- Leads seven cables and hoses, a bundle 66 mm across, up through the hollow swivel drive of a robot, and keeps the drive's oil away from them.
- Heights count from the shoulder in the base on which it stands.
- Base: a 100 mm bore from 0 to 33 mm; the opening below is 88 mm.
- Drive parts round it: 104 mm bore, from 34 to 222 mm; the upper ones turn.
- A lip seal for a 100 mm shaft turns round it, between 241 and 253 mm.
- A clamp that turns with the arm has its underside at 264 mm.
- Motion: ±165° at up to 145°/s. The tube stands still.
- Load: only the rubbing leads.
- 600 a year.

This is a fixed sleeve and a seal's running track in one. I turn it from C45 steel tube of 90 mm bore and at least 102 mm outside, down to 100 mm. That leaves 2 mm to the turning bore and 12 mm round the bundle. The stock tube's bore can stay as it is, since nothing fits into it.

The lowest 36 mm are 100.1 mm across, so the foot presses into the base with 0.1 mm of interference over 33 mm. No screws are needed in a place that no key could reach.

The tube is 260 mm long: its end stands 7 mm above the seal and 4 mm under the turning clamp. A 1.5 mm chamfer there leads the seal's lip on, and a 1 mm chamfer inside takes the edge off for the leads. At 145°/s the lip runs at only 0.13 m/s, so the track is left unhardened and blackened. Turning alone would leave a fine spiral that wears the lip and can carry oil past it, so the top 25 mm are plunge-ground to Ra 0.2 to 0.8 before blackening.

The model, in CadQuery:

```python
"""Cable tube. Heights count from the base's underside, 196 below the shoulder on which the tube stands."""

import cadquery as cq

TIGHT = 0.05  # interference of the press fit, on the radius
BASE_TOP = 236
TUBE, TUBE_BORE, TUBE_FOOT, TUBE_TOP = 100, 90, 196, 456

CABLE_TUBE = [
    (TUBE_BORE / 2, TUBE_FOOT + 1),
    (TUBE_BORE / 2 + 1, TUBE_FOOT),
    ((TUBE + 2 * TIGHT) / 2 - 1, TUBE_FOOT),
    ((TUBE + 2 * TIGHT) / 2, TUBE_FOOT + 1),
    ((TUBE + 2 * TIGHT) / 2, BASE_TOP - 4),
    (TUBE / 2, BASE_TOP),
    (TUBE / 2, TUBE_TOP - 1.5),
    (TUBE / 2 - 1.5, TUBE_TOP),
    (TUBE_BORE / 2 + 1, TUBE_TOP),
    (TUBE_BORE / 2, TUBE_TOP - 1),
]

result = cq.Workplane("XZ").polyline(CABLE_TUBE).close().revolve(360, (0, 0, 0), (0, 1, 0))
```
